Design the piece that stops a hinge pin from creeping out of its lug on an underwater machine.

- The pin is 20 mm across. It has a turned groove 15 mm across and 5 mm wide, which begins flush with the lug's outer face.
- The lug has two M6 threads, 26 mm apart and 20 mm below the pin's axis. Its face reaches 28 mm to either side of the axis and 35 mm below it.
- Side thrust of the hinge goes into the lugs, so the pin only creeps as the hinge swings through 35 degrees. It may turn.
- A fitter must be able to free the pin with one spanner, in mud.
- 120 a year.

A split pin or circlip is hard to remove when packed with mud. A small plate under two M6 bolts comes off with one spanner.

The plate is laser-cut from 4.76 mm S235, which enters the 5 mm groove with 0.24 mm to spare. It is 46 by 24 mm, so it stays inside the lug's outline and nothing hooks on it.

Its upper edge is straight and lies 7.8 mm from the pin's axis. The groove's floor is at 7.5 mm and the pin's surface at 10 mm. So the edge reaches 2.2 mm into the groove and clears its floor by 0.3 mm. The pin can turn but not slide.

The holes are 6.6 mm. No fold or machining is needed, and the corners are rounded to 3 mm.

The part in build123d (millimetres):

```python
"""Keeper."""

from functools import cache
from build123d import *

SIDES = (-1, 1)
HOOD_T = 4.76
CLEAR = {3: 3.4, 5: 5.5, 6: 6.6, 8: 9, 10: 11, 12: 13.5, 16: 16.5}  # clearance holes; the M16 bolts are pins
PIN_GROOVE_D = 15
KEEPER_DROP = 20
KEEPER_PITCH = 26
KEEPER_H = 24
KEEPER_HOLES = [(s * KEEPER_PITCH / 2, -KEEPER_DROP) for s in SIDES]


@cache
def make_keeper():
    with BuildPart() as keeper:
        with BuildSketch():
            with Locations((0, -PIN_GROOVE_D / 2 - 0.3 - KEEPER_H / 2)):
                RectangleRounded(KEEPER_PITCH + 20, KEEPER_H, 3)
            with Locations(*KEEPER_HOLES):
                Circle(CLEAR[6] / 2, mode=Mode.SUBTRACT)
        extrude(amount=HOOD_T)
    return keeper.part


result = make_keeper()
```
